Two thin plates form a drone's hub, and twelve posts hold them together.

- Inner faces of the plates: 37 mm apart.
- An M3 screw comes through each plate on the post's axis. It reaches 5 mm into one end and 6 mm into the other.
- The nearest side panel is 7 mm from the axis.
- The posts beside the legs are bent as the legs splay: an estimated 4 N·m in a 3 g landing.
- Either end may go up.
- Outdoor use; 2,400 a year.

Bending sets the diameter. An 8 mm round has a section modulus of 50 mm³, so 4 N·m gives about 80 MPa, a third of what 6061-T6 yields at. A 6 mm post with an M3 thread in it would see about 200 MPa, too close to yield for a hard landing. At 8 mm the post still stands 3 mm clear of the side panel.

It is turned from bar, 37 mm long, with both ends square because they set the plates' spacing. Each end has a blind M3 thread, 7.5 mm deep in a 9.5 mm hole. That takes the longer screw with room to spare and leaves 18 mm of solid bar between the holes. The two ends are alike, so it cannot be fitted wrongly. Edges are broken by 0.3 mm to spare the plates.

The part in OpenSCAD (millimetres):

```openscad
// Standoff.

$fn = 96;

M3 = 3;
M3_CORE = 2.5;
TAP_DEPTH = 7.5;  // blind M3 holes
CORE_DEPTH = 9.5;
EDGE = 0.3;  // broken edges of turned pieces
HUB_GAP = 37;
STANDOFF_D = 8;
eps = 0.01;

// The room of a blind M3 hole, from z = 0 down.
module tapped_blind() {
    translate([0, 0, -TAP_DEPTH])
        cylinder(d = M3, h = TAP_DEPTH + eps);
    translate([0, 0, -CORE_DEPTH])
        cylinder(d = M3_CORE, h = CORE_DEPTH);
}

module standoff() {
    r = STANDOFF_D / 2;
    difference() {
        rotate_extrude()
            polygon([
                [0, 0],
                [r - EDGE, 0],
                [r, EDGE],
                [r, HUB_GAP - EDGE],
                [r - EDGE, HUB_GAP],
                [0, HUB_GAP]
            ]);
        translate([0, 0, HUB_GAP])
            tapped_blind();
        rotate([180, 0, 0])
            tapped_blind();
    }
}

standoff();
```
